This lid closes a filler opening on a sprayer drone's tank, and is opened by a gloved hand at every refill. It fits a ring of 192 x 122 mm with 23 mm corners; the ring's top face, at its centre, is the datum. A foam bead, 5 mm wide and 5 mm high, lies on that face round a lip of 167 x 99 mm, 2.5 mm high, and should be squeezed by about a third. At each end the ring has a barb 24 mm wide, reaching 98.5 mm from the centre, with its lower edge 23.6 mm down. Beyond the front barb, the tank's top lies 42 mm down. A strainer hangs inside, 157 x 89 mm at the top and narrowing by 3° a side. A breather needs a 6 mm hole. The lid must not leak when the aircraft tilts, and meets chemicals and sun. Each drone has two, so 3,000 are made a year.

Frequent opening suggests catches that are part of the lid, with no hinge or loose clip. PP resists the chemicals and bends many times without cracking, and moulding makes lid and catches together. The sun turns plain PP brittle, so the grade has to be UV-stabilised.

The lid is 200 x 130 mm with 3 mm walls. Its roof stops 3.4 mm above the ring, which squeezes the 5 mm bead by 1.6 mm. The catches hold only the two ends, so the long sides could bow up and leak. Two recesses, 10 mm deep, and a rim that hangs inside the strainer stiffen the roof against this.

Each catch is 48 mm wide, 2.5 mm thick at its root and 2.2 mm at its lower end, with a window that snaps over the barb by 2 mm and a lip above the window for a finger. At the catch's lower end, 30.6 mm below the ring's top face, the front lip would leave only about 11 mm above the tank, where a gloved finger needs some 20. Above the window its underside is 16.6 mm below that face, which leaves 25 mm. There it bends a shorter and so stiffer part of the catch, and is made 17 mm long for leverage. With PP of 1,300 MPa, 2 mm at the barb takes a moment of about 430 N mm, or 23 N at the lip's edge, 18.4 mm out from the middle of the catch's wall. The thumb presses the roof down meanwhile, to take the foam's push off the barb. Below the window the catch runs on for 7 mm, so that it holds the barb without sagging. Eight small ribs in the skirt centre the lid. A slide at each end of the mould forms the catch's outside, lip and window. The breather's hole lies in one recess. Foam creeps, so the seal on the long sides has to be tested after months of closing.

The model, in FreeCAD:

```python
"""Tank lid. Its origin is in the middle of the roof's top, 6.4 mm above the ring's top face. Eight ribs in the skirt centre it on the ring; a finger under the lip's edge frees each catch with 23 N."""

import math
import FreeCAD as App
import Part
from FreeCAD import Vector

LID_L = 200
LID_W = 130
LID_H = 15
LID_R = 26
LID_WALL = 3
LID_RECESS_L, LID_RECESS_W, LID_RECESS_Y, LID_RECESS_H, CATCH_W = 148, 32, 23, 10, 48
LID_RIM_L, LID_RIM_W, LID_RIM_R, LID_RIM_T, LID_RIM_H = 151, 81, 6, 2.5, 30
RING_L = 192
RING_W = 122
RING_BOTTOM = -30


def rounded(x0, x1, y0, y1, r, z):
    """A rectangular wire at height z, with corners of radius r."""
    if not r:
        return Part.makePolygon([Vector(x0, y0, z), Vector(x1, y0, z), Vector(x1, y1, z), Vector(x0, y1, z), Vector(x0, y0, z)])
    m = r * (1 - math.sqrt(0.5))
    arcs = [
        (Vector(x0, y0 + r, z), Vector(x0 + m, y0 + m, z), Vector(x0 + r, y0, z)),
        (Vector(x1 - r, y0, z), Vector(x1 - m, y0 + m, z), Vector(x1, y0 + r, z)),
        (Vector(x1, y1 - r, z), Vector(x1 - m, y1 - m, z), Vector(x1 - r, y1, z)),
        (Vector(x0 + r, y1, z), Vector(x0 + m, y1 - m, z), Vector(x0, y1 - r, z)),
    ]
    edges = []
    for k, (start, middle, end) in enumerate(arcs):
        edges.append(Part.Arc(start, middle, end).toShape())
        edges.append(Part.LineSegment(end, arcs[(k + 1) % 4][0]).toShape())
    return Part.Wire(edges)


def centred(length, width, r=0):
    return (-length / 2, length / 2, -width / 2, width / 2, r)


def tapered(sides, z0, z1, draft=1):
    """A block from z0 to z1, narrowing by its draft; a negative draft widens it."""
    x0, x1, y0, y1, r = sides
    d = abs(z1 - z0) * math.tan(math.radians(draft))
    end = rounded(x0 + d, x1 - d, y0 + d, y1 - d, r - d if r else 0, z1)
    return Part.makeLoft([rounded(x0, x1, y0, y1, r, z0), end], True, True)


def slab(corners, width):
    """A side view through corners (x, z), drawn out to a width centred on y = 0."""
    points = [Vector(x, -width / 2, z) for x, z in corners]
    return Part.Face(Part.makePolygon(points + points[:1])).extrude(Vector(0, width, 0))


CATCH_T = 2.2
CATCH_GAP = 1.5
BARB_W = 24
BARB_H = 6.5
CATCH_IN = RING_L / 2 + 0.5


def lid_recesses(grown=0):
    return [tapered((-LID_RECESS_L / 2 - grown, LID_RECESS_L / 2 + grown, y - LID_RECESS_W / 2 - grown, y + LID_RECESS_W / 2 + grown, 4 + grown), 0, -LID_RECESS_H - grown, 3) for y in (-LID_RECESS_Y, LID_RECESS_Y)]


def lid_room():
    return tapered(centred(LID_L - 2 * LID_WALL, LID_W - 2 * LID_WALL, LID_R - LID_WALL), -LID_H, -LID_WALL, 1)


def lid_rim():
    """It hangs in the strainer and stiffens the lid, so that the long sides press the gasket too."""
    inside = centred(LID_RIM_L - 2 * LID_RIM_T, LID_RIM_W - 2 * LID_RIM_T, LID_RIM_R - LID_RIM_T)
    return tapered(centred(LID_RIM_L, LID_RIM_W, LID_RIM_R), -1, -LID_RIM_H, 0.6).cut(tapered(inside, -1, -LID_RIM_H, -0.6))


CATCH_PAD_X, CATCH_PAD_W, CATCH_PAD_H = LID_L / 2 - 5.5, 7, 1.2
CATCH_ROOT, CATCH_FOOT, VENT_X, VENT_D = -LID_WALL, RING_BOTTOM - 7, 55, 6
LIP_TIP, LIP_UNDER = LID_L / 2 + 16, RING_BOTTOM + BARB_H + 0.5  # above the window, where a gloved finger has 25 mm over the tank


def catch_inside(end):
    """The catch's inner face, from its root down past the barb."""
    return [(end * x, z) for x, z in ((CATCH_IN - 0.3, CATCH_ROOT), (CATCH_IN + 0.1, CATCH_FOOT))]


def catch_room(end):
    """The gap in the skirt in which a catch hangs, and all that lies outside it."""
    return slab([*catch_inside(end), (end * LID_L, CATCH_FOOT), (end * LID_L, CATCH_ROOT)], CATCH_W + 2 * CATCH_GAP)


def lid_catch(end):
    root, foot = catch_inside(end)
    inner, outer = foot[0] + end * CATCH_T, root[0] + end * (CATCH_T + 0.3)  # the outside below and above the lip
    side = [(root[0], -1), root, foot, (inner, CATCH_FOOT), (inner, LIP_UNDER), (end * LIP_TIP, LIP_UNDER + 0.3), (end * LIP_TIP, LIP_UNDER + CATCH_T - 0.3), (outer, LIP_UNDER + CATCH_T), (outer, -1)]
    half = [(CATCH_IN - 1, CATCH_W / 2), (CATCH_IN + CATCH_T + 0.2, CATCH_W / 2), (LIP_TIP + 1, CATCH_W / 2 - 5)]
    plan = [Vector(end * x, y, CATCH_FOOT - 1) for x, y in half + [(x, -y) for x, y in reversed(half)]]
    plan = Part.Face(Part.makePolygon(plan + plan[:1])).extrude(Vector(0, 0, 1 - CATCH_FOOT))
    window = Part.makeBox(2 * LID_L, BARB_W + 5, BARB_H, Vector(-LID_L, -BARB_W / 2 - 2.5, RING_BOTTOM))
    return slab(side, CATCH_W).common(plan).cut(window)


lid = tapered(centred(LID_L, LID_W, LID_R), -LID_H, 0, 1)
lid = lid.makeFillet(1.5, [e for e in lid.Edges if e.CenterOfMass.z > -0.01])
lid = lid.cut(lid_room())
lid = lid.fuse([*lid_recesses(LID_WALL), lid_rim()]).removeSplitter()
for recess in lid_recesses():
    lid = lid.cut(recess)
for angle, half, spread in ((0, RING_L / 2, 32), (90, RING_W / 2, 60)):
    rib = slab([(half - 0.1, -1.5), (half + 0.1, 4 - LID_H), (half + 1.9, -LID_H), (half + 2.4, -LID_H), (half + 2.4, -1.5)], 2)
    rib = rib.common(tapered(centred(2 * LID_L, 1.6), -1, -LID_H - 1, 1))
    lid = lid.fuse([rib.translated(Vector(0, y, 0)).rotated(Vector(0, 0, 0), Vector(0, 0, 1), angle + turn) for y in (-spread, spread) for turn in (0, 180)]).removeSplitter()
for end in (-1, 1):
    lid = lid.cut(catch_room(end))
    pad = tapered(centred(CATCH_PAD_W, CATCH_W + 10, 1), -0.5, CATCH_PAD_H, 5).translated(Vector(end * CATCH_PAD_X, 0, 0))
    lid = lid.fuse([lid_catch(end), pad]).removeSplitter()
lid = lid.cut(Part.makeCylinder(VENT_D / 2, LID_WALL, Vector(VENT_X, LID_RECESS_Y, -LID_RECESS_H), Vector(0, 0, -1)))

result = lid.removeSplitter()
Part.show(result)
```
